This is the rear half of the case of a three-pole, 600 V, 150 A breaker. It carries the contacts, mechanism and trip parts, and keeps the poles apart.

Datum: x from the line end, y from the middle, z from the back.
- Cover: meets it at z = 76. Its tongues, 12.4 mm wide and 3.2 mm thick, shut the crossbar's slots down to z = 39.6.
- Poles: 38.1 mm apart. Terminals at x = 16.5 (line) and 237 (load).
- Copper straps, 22 mm wide, are screwed down at z = 16 from behind.
- Supply straps, 24 mm wide and 4.76 mm thick, come in at the line end and lie under the line terminals, with their tops at z = 16. The outer two splay outward by 23.5°.
- Arc chutes: 30 mm wide, from x = 36.2 to 76.2. Gas must leave at the line end.
- Crossbar: 12 mm shaft at x = 134, z = 33.3, laid in from the front; its carriers swing below z = 16.
- Trip bar: 6 mm shaft at x = 192, z = 76.
- Mounting: four M5 screws at x = 15 and 238.5, y = ±19.05.
- Load cables enter at the load end.
- Heaters inside reach about 110 °C; faults reach 14 kA.
- 1,500 a year.

Contacts are screwed to this part close to 110 °C heaters. A thermoplastic would creep there and loosen them, so the base is compression moulded in glass polyester.

It is a tray, 254 × 114.3 × 76 mm, with every room open toward the cover. The partitions are 4 mm thick at the mechanism and 6.6 mm beside the arc chutes. At the terminals they grow to 11.6 mm, because the mounting screws run down inside them; each 6.1 mm hole keeps 2.75 mm of plastic on both sides there. In the back 6 mm, the middle recess for the screw heads is 33 mm wide at the mechanism's screws. At that width it would cut 0.5 mm into both load-end holes and open them to live heads, so it narrows to 26 mm from x = 160 to the load end, which leaves 3 mm of plastic.

The crossbar drops into 12.3 mm bearings through slots open to the front, and the trip bar lies in half-round seats at the joint. Neither needs an undercut. Wells sunk to z = 9 clear the crossbar's carriers.

Strap screws come from behind, with their heads in 6 mm recesses.

Three vents a pole lead gas out of the line end. They and the cable mouths lean 3°, where the mould's halves slide shut; other walls have at least 0.5° of draft.

The model, in FreeCAD:

```python
"""Breaker base."""

import math

import FreeCAD as App
import Part
from FreeCAD import Vector

IRON = 2.66
DRAFT = 0.5
SHUT_OFF = 3
SIDES = (1, -1)
CASE_L = 254
CASE_W = 114.3
PITCH = 38.1
SPLIT = 76
POLES, BETWEEN = (PITCH, 0, -PITCH), (PITCH / 2, -PITCH / 2)
LOAD_X = 237
MOUNT_XS = (15, 238.5)
COVER_XS = (29.5, 224)
RECESS = 6
WELL = 9
FLOOR = 16
ROOT, POLE_ROOT = 2, 1.5  # inside corners; the smaller one leaves room for straps and chutes
FIXED_SCREWS, HEATER_SCREW, STRAP_SCREWS, FRAME_SCREWS, FRAME_SCREW_Y = (43, 52), 170, (202.5, 211), (91, 153), 11.5
VENTS, VENT_L, VENT_W, VENT_Z = [y + 8.5 * i for y in POLES for i in (-1, 0, 1)], 12, 6, 50  # through the line end
CROSSBAR = (134, 33.3)
TRIP_BAR = (192, SPLIT)
BIMETAL_RIVET = 194
ARMATURE = (212.5, 24.5)
YOKE_Y = 12.4
YOKE_XS = (-23.5, 4.5)


def rectangle(x0, x1, y0, y1, z, r=0):
    """A rectangular wire at z, with rounded corners if r is given."""
    if not r:
        return Part.makePolygon([Vector(x0, y0, z), Vector(x1, y0, z), Vector(x1, y1, z), Vector(x0, y1, z), Vector(x0, y0, z)])
    k = r * (1 - math.sqrt(0.5))
    curves = [
        Part.LineSegment(Vector(x0 + r, y0, z), Vector(x1 - r, y0, z)),
        Part.Arc(Vector(x1 - r, y0, z), Vector(x1 - k, y0 + k, z), Vector(x1, y0 + r, z)),
        Part.LineSegment(Vector(x1, y0 + r, z), Vector(x1, y1 - r, z)),
        Part.Arc(Vector(x1, y1 - r, z), Vector(x1 - k, y1 - k, z), Vector(x1 - r, y1, z)),
        Part.LineSegment(Vector(x1 - r, y1, z), Vector(x0 + r, y1, z)),
        Part.Arc(Vector(x0 + r, y1, z), Vector(x0 + k, y1 - k, z), Vector(x0, y1 - r, z)),
        Part.LineSegment(Vector(x0, y1 - r, z), Vector(x0, y0 + r, z)),
        Part.Arc(Vector(x0, y0 + r, z), Vector(x0 + k, y0 + k, z), Vector(x0 + r, y0, z)),
    ]
    return Part.Wire([curve.toShape() for curve in curves])


def block(xs, ys, z0, z1, taper, r=0):
    """A rectangle at z0, drawn to z1."""
    (x0, x1), (y0, y1) = sorted(xs), sorted(ys)
    inset = abs(z1 - z0) * math.tan(math.radians(taper))
    start = rectangle(x0, x1, y0, y1, z0, r)
    end = rectangle(x0 + inset, x1 - inset, y0 + inset, y1 - inset, z1, r - inset if r else 0)
    return Part.makeLoft([start, end], True, True)


def hollow(xs, ys, z0, z1, r=0, taper=DRAFT):
    """The solid to take out for a moulded room that is open at z0, with its inside corners rounded."""
    room = block(xs, ys, z0, z1, taper)
    if r:
        room = room.makeFillet(r, [edge for edge in room.Edges if abs(edge.CenterOfMass.z - z0) > r])
    return room


def span(middle, size):
    return middle - size / 2, middle + size / 2


def rounds(points, d, z0, z1, taper):
    """Circles at z0, drawn to z1."""
    h = abs(z1 - z0)
    end_r = d / 2 - h * math.tan(math.radians(taper))
    return [Part.makeCone(d / 2, end_r, h, Vector(x, y, z0), Vector(0, 0, z1 - z0)) for x, y in points]


def grid(xs, ys):
    return [(x, y) for x in xs for y in ys]


def case_wall(xs, z):
    """The case's outside from the split to z, with a groove where a separate line shield would join"""
    wall = block(xs, span(0, CASE_W), SPLIT, z, DRAFT, r=1.5)
    return wall.cut([
        block(span(13, 2.4 if z < SPLIT else 1.6), span(s * (CASE_W / 2 + 1), 4.4), z, SPLIT, DRAFT) for s in SIDES
    ])


def mechanism_rooms(z):
    rooms = [hollow((81, 178), ys, SPLIT, z, ROOT) for ys in ((-21.5, 21.5), (25.5, 53.5), (-53.5, -25.5))]
    x, bar_z = TRIP_BAR
    return rooms + [Part.makeCylinder(6.3 / 2, 107, Vector(x, -53.5, bar_z), Vector(0, 1, 0))]


def base_windows():
    """Vents that lead the arc gas out of the line end, and flared mouths for the load cables"""
    vents = [hollow(span(0, VENT_L), span(y, VENT_W), SPLIT, VENT_Z, taper=SHUT_OFF) for y in VENTS]
    return vents + [hollow(span(CASE_L, 12), span(y, 32), SPLIT, FLOOR, POLE_ROOT, SHUT_OFF) for y in POLES]


def crossbar_slot():
    """A round seat for the crossbar, open up to the split."""
    x, z = CROSSBAR
    r = 12.3 / 2
    right, left = Vector(x + r, -30, z), Vector(x - r, -30, z)
    top_left, top_right = Vector(x - 6.6, -30, SPLIT), Vector(x + 6.6, -30, SPLIT)
    outline = Part.Wire([
        Part.Arc(right, Vector(x, -30, z - r), left).toShape(),
        Part.LineSegment(left, top_left).toShape(),
        Part.LineSegment(top_left, top_right).toShape(),
        Part.LineSegment(top_right, right).toShape(),
    ])
    return Part.Face(outline).extrude(Vector(0, 60, 0))


RUNNER_SCREWS = grid(FIXED_SCREWS, POLES)
BASE_SCREWS = grid((HEATER_SCREW, STRAP_SCREWS[1]), POLES) + grid(FRAME_SCREWS, (FRAME_SCREW_Y, -FRAME_SCREW_Y))
YOKE_SCREWS = grid(STRAP_SCREWS[:1], POLES)  # their ends stand in the armature springs

base = case_wall((0, CASE_L), 0)
base = base.cut(mechanism_rooms(FLOOR))
# Line terminal, arc chamber, throat, heater, magnet, load terminal
for xs, width in (((4, 42), 26.5), ((35.5, 77), 31.5), ((70, 88), 14), ((171, 188), 23), ((182, 218.2), 32), ((212, 260), 26.5)):
    base = base.cut([hollow(xs, span(y, width), SPLIT, FLOOR, POLE_ROOT) for y in POLES])
base = base.cut([hollow((100, 146), span(y, 23), FLOOR + ROOT, WELL, ROOT, 1) for y in POLES])
for y in POLES:
    base = base.cut(block((ARMATURE[0] + YOKE_XS[0] - 0.2, ARMATURE[0] + YOKE_XS[1] + 0.2), span(y, 2 * YOKE_Y + 0.4), FLOOR + 1, FLOOR - IRON, 1))
    # The middle recess is wide at the mechanism's screws, and narrow beyond them to clear the mounting holes
    recesses = (((35, 97), 26), ((148.5, 249), 26)) if y else (((35, 97), 33), ((148.5, 160), 33), ((155, 249), 26))
    for xs, width in recesses:
        base = base.cut(block(xs, span(y, width), 0, RECESS, 1, r=2))
    base = base.cut(block((-5, 30), span(y, 25.4), 0, FLOOR + 0.5, DRAFT))  # the line strap lies under the terminal
for s in SIDES:
    base = base.cut(block((-5, 24), (s * 45, s * 65), 0, FLOOR + 0.5, DRAFT))
base = base.cut(base_windows())
base = base.cut(crossbar_slot())
base = base.cut(rounds(grid([LOAD_X], POLES), 15, FLOOR, RECESS, 1))  # the lugs' bolts are reached from the back
base = base.cut(rounds(grid([BIMETAL_RIVET], POLES), 8, FLOOR, FLOOR - IRON - 3, 1))
base = base.cut(rounds(RUNNER_SCREWS + YOKE_SCREWS + BASE_SCREWS, 4.6, FLOOR, 0, DRAFT))
for z in (0, SPLIT):
    base = base.cut(rounds(grid(MOUNT_XS, BETWEEN), 6.1, z, SPLIT / 2, DRAFT))
base = base.cut(rounds(grid(COVER_XS, BETWEEN), 3.8, SPLIT, SPLIT - 12, DRAFT))

result = base
Part.show(result)
```
